This is the bending hand of a robot, a fork round a neck 79 mm wide. The neck's Ø45 trunnion, which carries the left bearing, ends 58 out and makes it 98 wide; the hand has to pass over that when it is fitted. Datum: where the bend axis crosses the tool axis.

- Right, seen from the front: bend reducer, face 82 out, Ø116 pilot, sixteen M6 on Ø134.
- Left: a bearing (outside 58, width 7) at 50 to 57 out, with a Ø55 x 6 seal inside it.
- Gear train on the left, under a cover: three gears, Ø45 over the teeth, at 0, 42 and 84 mm ahead, 61.5 to 74 out. The middle one turns on a Ø10 pin; the front one's shaft has two Ø47 x 8 bearings, at 32 and 45 out, and a mitre gear toward the middle.
- Front: tool reducer, face 140 ahead, Ø90 pilot, twelve M6 on Ø107.
- Top: two Ø6 holes for the pins of the homing gauge, one 50 out on the left, above the bend axis, and one 125 ahead, above the tool axis.

The hand folds 125° both ways past a Ø76 stem. Peak torques are 620 N·m bending and 410 at the tool. Every kilogram here loads the elbow. It runs up to 70 °C. 1,500 a year.

Weight at the arm's end counts most, so the hand is aluminium A356, sand-cast with a cored fork and gear chamber, treated to T6 and milled from three sides; the two gauge holes are reamed from the top.

The right cheek is a ring of 79 mm radius round the reducer, which leaves 21 mm for the screws. The left cheek is 32 mm thick and carries the gear train in a shallow chamber in its outer face, so one flat joint seals it. Two holes lead from the chamber into the fork: the trunnion's, which the Ø55 seal closes, and the M4 hole under the middle gear's pin, whose screw goes in with thread lock, which seals it. Both cheeks run forward into a Ø124 housing for the tool reducer. The fork is open 100 mm wide, and its throat slopes at 55° to each side, which lets the stem lie there at full fold.

Warmth loosens the steel bearing's seat: 9.5 × 10⁻⁶ × 58 × 50 K = 0.028 mm. I bore it 0.03 tight, with a shoulder on one side and a snap ring on the other. The seal gets its own Ø55 bore, so it can't take up the bearing's shoulder.

The part in build123d (millimetres):

```python
"""Wrist body."""

import math
from collections import namedtuple
from functools import cache
from build123d import *

MIDDLE = [(0, 0)]
Seat = namedtuple("Seat", "d top floor at cored fit", defaults=(MIDDLE, 0, False))  # round recess; a fit has a lead-in
Pad = namedtuple("Pad", "w h top floor at r", defaults=(MIDDLE, 11))  # flat or pocket with round corners
Reamed = namedtuple("Reamed", "d top floor at", defaults=(MIDDLE,))
Tapped = namedtuple("Tapped", "d top floor at pitch", defaults=(MIDDLE, None))
Countersunk = namedtuple("Countersunk", "d top floor at head")
Groove = namedtuple("Groove", "inner outer top floor at", defaults=(MIDDLE,))  # undercut ring; inner 0: in a bore
Spigot = namedtuple("Spigot", "inner outer top floor at", defaults=(MIDDLE,))  # the ring cut away round a pilot, which has a lead-in
HOBBED = 0.06
Teeth = namedtuple("Teeth", "module count start end backlash", defaults=(HOBBED,))
PITCH = {3: 0.5, 4: 0.7, 5: 0.8, 6: 1, 8: 1.25, 10: 1.5, 12: 1.75, 16: 2, 20: 2.5}
LEAD_IN = 0.5
TIGHT = 0.03
STOCK = 3
DRAFT = 2
SNUG = 0.01  # interference of the front shaft's bearing seats (N7)
SNAP_RINGS = {"SB26": (26.8, 23.3, 1.2), "SB32": (33, 28.4, 1.5), "SB35": (36, 31.4, 1.5), "SB47": (48.2, 43.6, 1.5), "SB58": (59.2, 54.6, 1.5),
              "SB68": (69.2, 64.6, 1.5), "SW20": (19.2, 22.7, 1.2), "SW35": (34, 38.6, 1.5), "SW40": (39, 43.6, 1.5)}
RING_PLAY = 0.1


def polar(r, angle, at=(0, 0)):
    return at[0] + r * math.cos(math.radians(angle)), at[1] + r * math.sin(math.radians(angle))


def circle_of(count, d, start=0, at=(0, 0)):
    return [polar(d / 2, start + 360 * k / count, at) for k in range(count)]


def mirrored(*points):
    return [(u, side * v) for u, v in points for side in (-1, 1)]


def opposite(feature):
    """The feature on the other side of the origin."""
    return feature._replace(top=-feature.top, floor=-feature.floor)


def ring_groove(kind, face, side):
    """The groove of a snap ring that lies above (1) or below (-1) a bearing's face."""
    d, edge, t = SNAP_RINGS[kind]
    levels = sorted((face, face + side * (t + RING_PLAY)), reverse=True)
    return Groove(0, d, *levels) if d > edge else Groove(d, edge, *levels)


LIMITS = {"S": (-180, 180), "L": (-90, 135), "U": (-161, 80), "R": (-360, 360), "B": (-125, 125), "T": (-360, 360)}
GAUGE_D = 6
CASE_BOLTS = (16, 134, 11.25)  # the bend reducer's screws: count, circle, angle of the first
CROSS_BEARINGS = {"7202": (32.5, 43.5), "16005": (32, 45)}
CHEEK_SEAL, CHEEK_BEARING = 43, 50
CHEEK_RING = ring_groove("SB58", CHEEK_BEARING + 7, 1)
SPUR_TEETH = Teeth(1.5, 28, 62, 72)
SPUR_STEP = SPUR_TEETH.module * SPUR_TEETH.count
B_RING_Y, CHEEK_FACE, CHAMBER_FLOOR, FORK_GAP, T_FACE, NOSE_ROUND = 82, -73, -60.5, (-41, 59), 140, 29
T_BOLTS = (12, 107, 15)
CHEEK_LOBES, RING_R, T_HOUSING_D = (70, 48), 79, 124
COVER_BOLTS = mirrored((-50, 28), (8, 57), (62, 43), (112, 22))
FRONT_CROSS, FRONT_RING = [(2 * SPUR_STEP, 0)], ring_groove("SB47", CROSS_BEARINGS["16005"][1] + 8, 1)
WRIST_CUTS = {"+Y": [Seat(170, B_RING_Y + STOCK, B_RING_Y, cored=108), Seat(116, B_RING_Y, FORK_GAP[1] - 1, cored=108, fit=True),
                     Tapped(6, B_RING_Y, B_RING_Y - 17, circle_of(*CASE_BOLTS))],
              "-Y": [Pad(380, 180, CHEEK_FACE - STOCK, CHEEK_FACE, [(30, 0)], 41), Pad(2 * SPUR_STEP + 56, 56, CHEEK_FACE, CHAMBER_FLOOR, [(SPUR_STEP, 0)], 27),
                     Seat(66, CHEEK_FACE, CHAMBER_FLOOR, cored=50), Seat(58 - TIGHT, CHAMBER_FLOOR, -CHEEK_BEARING, fit=True),
                     Seat(55, -CHEEK_BEARING, -CHEEK_SEAL, fit=True), Seat(50, -CHEEK_SEAL, -40), opposite(CHEEK_RING),
                     Seat(47 - SNUG, CHAMBER_FLOOR, -CROSS_BEARINGS["16005"][0], FRONT_CROSS, fit=True),
                     Seat(43, -CROSS_BEARINGS["16005"][0], -22, FRONT_CROSS), opposite(FRONT_RING._replace(at=FRONT_CROSS)),
                     Seat(10, CHAMBER_FLOOR, -50, [(SPUR_STEP, 0)], fit=True), Tapped(4, -50, -39, [(SPUR_STEP, 0)]),
                     Tapped(5, CHEEK_FACE, CHEEK_FACE + 12, COVER_BOLTS)],
              "+X": [Seat(150, T_FACE + 2 * STOCK, T_FACE), Seat(90, T_FACE, 116, fit=True), Tapped(6, T_FACE, T_FACE - 17, circle_of(*T_BOLTS))]}
WRIST_HOLES = {"+Z": [Reamed(GAUGE_D, CHEEK_LOBES[0], 61, [(0, -50)]), Reamed(GAUGE_D, T_HOUSING_D / 2, 54, [(125, 0)])]}


def spot(side, at, level):
    """The point at that level of a side's axis."""
    point = list(at)
    point.insert("XYZ".index(side[-1]), level)
    return Vector(*point)


def way(side):
    return spot(side, (0, 0), -1 if side[0] == "-" else 1)


def facing(side, level=0, at=(0, 0)):
    """A place whose z axis points to that side."""
    return Location(Plane(spot(side, at, level), x_dir=(0, 1, 0) if side[1] == "X" else (1, 0, 0), z_dir=way(side)))


def across(axis, level=0):
    return {"X": Plane.YZ.offset(level), "Y": Plane.XZ.offset(-level), "Z": Plane.XY.offset(level)}[axis]


def outline(points, plane=Plane.XY):
    """A polygon; a third number rounds that corner."""
    with BuildSketch(plane) as sketch:
        Polygon(*[p[:2] for p in points], align=None)
        for p in points:
            if len(p) > 2:
                fillet(sketch.vertices().sort_by_distance((*p[:2], 0))[0], p[2])
    return sketch.sketch


def discs(d, at=MIDDLE, plane=Plane.XY, bore=0):
    with BuildSketch(plane) as sketch:
        with Locations(*at):
            Circle(d / 2)
            if bore:
                Circle(bore / 2, mode=Mode.SUBTRACT)
    return sketch.sketch


def panels(w, h, r=0, at=MIDDLE, plane=Plane.XY):
    with BuildSketch(plane) as sketch:
        with Locations(*at):
            if 2 * r == min(w, h):
                SlotOverall(max(w, h), 2 * r, rotation=90 * (h > w))
            elif r:
                RectangleRounded(w, h, r)
            else:
                Rectangle(w, h)
    return sketch.sketch


def teardrop(large, small, length, plane=Plane.XY):
    """Two circles on the x axis and their tangents."""
    angle = math.degrees(math.acos((large - small) / length))
    a, b = polar(large, angle), polar(small, angle, (length, 0))
    with BuildSketch(plane) as sketch:
        with BuildLine():
            ThreePointArc(a, (-large, 0), (a[0], -a[1]))
            Line((a[0], -a[1]), (b[0], -b[1]))
            ThreePointArc((b[0], -b[1]), (length + small, 0), b)
            Line(b, a)
        make_face()
    return sketch.sketch


def pitch_of(thread):
    return thread.pitch or PITCH[thread.d]


def edge_ring(r, size):
    """What a chamfer takes off the end of a pilot."""
    with BuildPart() as part:
        revolve(outline([(r - size, 0), (r + size, 0), (r + size, -2 * size)], Plane.XZ), Axis.Z)
    return part.part


def machine(cuts):
    """Cuts a table of features into the part that is being built."""
    for side, features in cuts.items():
        down = -way(side)
        for f in features:
            mouth, depth = across(side[1], f.top), abs(f.top - f.floor)
            if isinstance(f, Pad):
                shape = panels(f.w, f.h, f.r, f.at, mouth)
            elif isinstance(f, (Groove, Spigot)):
                shape = discs(f.outer, f.at, mouth, f.inner)
            else:
                shape = discs(f.d, f.at, mouth)
            extrude(shape, depth, dir=down, mode=Mode.SUBTRACT)
            if isinstance(f, Tapped):
                extrude(discs(f.d - pitch_of(f), f.at, mouth), depth + 2 * pitch_of(f), dir=down, mode=Mode.SUBTRACT)
            if isinstance(f, Countersunk) or isinstance(f, Seat) and f.fit:
                edge = LEAD_IN if isinstance(f, Seat) else (f.head - f.d) / 2
                with Locations(*[facing(side, f.top, at) for at in f.at]):
                    Cone(f.d / 2 - LEAD_IN, f.d / 2 + edge, edge + LEAD_IN, align=(Align.CENTER, Align.CENTER, Align.MAX), mode=Mode.SUBTRACT)
            if isinstance(f, Spigot):
                with Locations(*[facing(side, f.top, at) for at in f.at]):
                    add(edge_ring(f.inner / 2, 2 * LEAD_IN), mode=Mode.SUBTRACT)


def drafted(shape, height, edge=0, draft=DRAFT):
    """A drafted slab on a sketch, with its far edge rounded; a negative height goes behind the sketch."""
    plane = Plane(shape.face().center(), z_dir=shape.face().normal_at())
    with BuildPart() as part:
        extrude(shape.face().moved(plane.location.inverse()), abs(height), taper=draft)
        if edge:
            fillet(part.faces().sort_by(Axis.Z)[-1].edges(), edge)
        if height < 0:
            mirror(about=Plane.XY, mode=Mode.REPLACE)
    return part.part.moved(plane.location)


@cache
def wrist_body_skin():
    parting, length = across("Y"), 2 * SPUR_STEP
    slope = 180 - LIMITS["B"][1]
    apex = length - NOSE_ROUND / math.sin(math.radians(slope))
    with BuildPart() as part:
        add(drafted(teardrop(*CHEEK_LOBES, length, parting), STOCK - CHEEK_FACE, draft=1.2))
        add(drafted(teardrop(RING_R - 3, CHEEK_LOBES[1], length, parting), -72, 12, 1.2))
        add(drafted(discs(2 * RING_R, plane=across("Y", FORK_GAP[1])), FORK_GAP[1] - B_RING_Y - STOCK))
        add(drafted(panels(length + 48, 48, 24, [(SPUR_STEP, 0)], across("Y", CHEEK_FACE - STOCK)), CHEEK_FACE - CHAMBER_FLOOR, 3), mode=Mode.SUBTRACT)
        add(drafted(discs(109, plane=across("Y", B_RING_Y + STOCK)), B_RING_Y + STOCK - FORK_GAP[1] + 1), mode=Mode.SUBTRACT)
        revolve(outline([(92, 0), (94, 50), (106, T_HOUSING_D / 2, 8), (T_FACE + STOCK, T_HOUSING_D / 2), (T_FACE + STOCK + 1.5, 0)]), Axis.X)
        upper, lower = polar(120, slope, (apex, 0)), polar(120, -slope, (apex, 0))
        extrude(outline([(apex, 0, NOSE_ROUND), upper, (-100, upper[1]), (-100, lower[1]), lower], across("Y", FORK_GAP[0])), FORK_GAP[0] - FORK_GAP[1], mode=Mode.SUBTRACT)
    return part.part


@cache
def wrist_body_hollow():
    with BuildPart() as part:
        extrude(panels(110, 47, 23.5, [(2 * SPUR_STEP + 31.5, 0)], across("Y", -26)), -60)
        extrude(discs(84, plane=across("X", 119)), 66)
    return part.part


skin = wrist_body_skin()
hollow = wrist_body_hollow()
cuts = WRIST_CUTS
holes = WRIST_HOLES

with BuildPart() as part:
    add(skin)
    if hollow:
        add(hollow, mode=Mode.SUBTRACT)
    machine(cuts)
    machine(holes or {})

result = part.part
```
